A clear chuck guard hangs on an upright 20 mm rod beside a drill press's head and swings open by 90 degrees. This part carries the rod.

Datum: the rod's axis, at the level of the head's underside.
- Head: a flat iron side, 13.3 mm from the axis, with two M5 threads 22 mm in front of it at heights 7 and 18 mm.
- A 4 mm cross pin in the rod, centred at height 26 mm, sticks out 17 mm from the axis. It carries the guard's weight and must meet a stop at each end of the swing. It points almost straight forward when closed, and outward from the head when open.
- A switch worked by the rod begins at height 32 mm.
- The user must be able to lock the rod at any angle without tools.
- Load: 50 N against the guard's edge, 140 mm from the axis.
- Chips and cutting fluid. 1,500 a year.

A plain block, 41 x 31.3 x 31.5 mm, does all of this, so it is milled from aluminium 6061 and needs no casting pattern. The rod turns directly in a reamed 20 mm bore through the full height.

The top face is at 24 mm, exactly under the 4 mm cross pin, so the pin rests on it and carries the guard. Two 4 mm dowels in that face, 14.5 mm from the axis, stop the pin after 90 degrees. A push of 50 N at 140 mm is 7 Nm, or about 500 N on a dowel. The holes are reamed slightly under size and 7 mm deep to grip them.

Two 5.5 mm holes take the screws into the head. They lie 22 mm in front of the rod, leaving 9 mm of metal beside the bore. An M6 thread from the outer face lets a wing screw press on the rod and lock it.

The model, in CadQuery:

```python
"""Guard holder."""

from math import asin, cos, degrees, radians, sin
import cadquery as cq

DOWEL_HOLE = {4: 3.98, 5: 4.98, 8: 7.98, 10: 9.975}


def polar(r, angle):
    return r * cos(radians(angle)), r * sin(radians(angle))


HEAD_W = 120
GUARD_R = 66
ROD_D = 20
ROD_FLAT = 8
ROD_ANGLE = 98
ROD_PIN_Z = 26
GUARD_SWING = 90
ROD_Y = polar(GUARD_R + ROD_FLAT, ROD_ANGLE)[1]
HOLDER = ((-28, HEAD_W / 2 - ROD_Y, -7.5), (13, 18, ROD_PIN_Z - 2))  # corners, from the rod's axis
HOLDER_SCREWS = [(-22, 7), (-22, 18)]


def reamed(d, depth):
    """A reamed blind hole, its mouth at the origin, with the drill that goes first."""
    drill = round(d) - 0.25
    return (
        cq.Workplane("XZ")
        .polyline([
            (0, 1),
            (d / 2, 1),
            (d / 2, -depth),
            (drill / 2, -depth),
            (drill / 2, -depth - 1),
            (0, -depth - 1 - 0.3 * drill),
        ])
        .close()
        .revolve(360, (0, 0), (0, 1))
    )


ROD_PIN_ANGLE, ROD_STOP_R = 170, 14.5
ROD_STOPS = [polar(ROD_STOP_R, a) for a in (ROD_PIN_ANGLE + degrees(asin(4 / ROD_STOP_R)), ROD_PIN_ANGLE - GUARD_SWING - degrees(asin(4 / ROD_STOP_R)))]

top = cq.Workplane("XY", origin=(0, 0, HOLDER[1][2]))
far_side = cq.Workplane("XZ", origin=(0, HOLDER[1][1], 0))

holder = (
    cq.Workplane("XY", origin=HOLDER[0])
    .box(*[b - a for a, b in zip(*HOLDER)], centered=False)
    # rod
    .copyWorkplane(top)
    .circle(ROD_D / 2)
    .cutBlind(-33)
    # screws
    .copyWorkplane(far_side)
    .pushPoints(HOLDER_SCREWS)
    .circle(5.5 / 2)
    .cutBlind(33)
    # lock
    .copyWorkplane(far_side)
    .center(0, 6)
    .circle(6 / 2)
    .cutBlind(11)
)

# stops
stop_hole = reamed(DOWEL_HOLE[4], 7)
for x, y in ROD_STOPS:
    holder = holder.cut(stop_hole.translate((x, y, HOLDER[1][2])))

result = holder
```
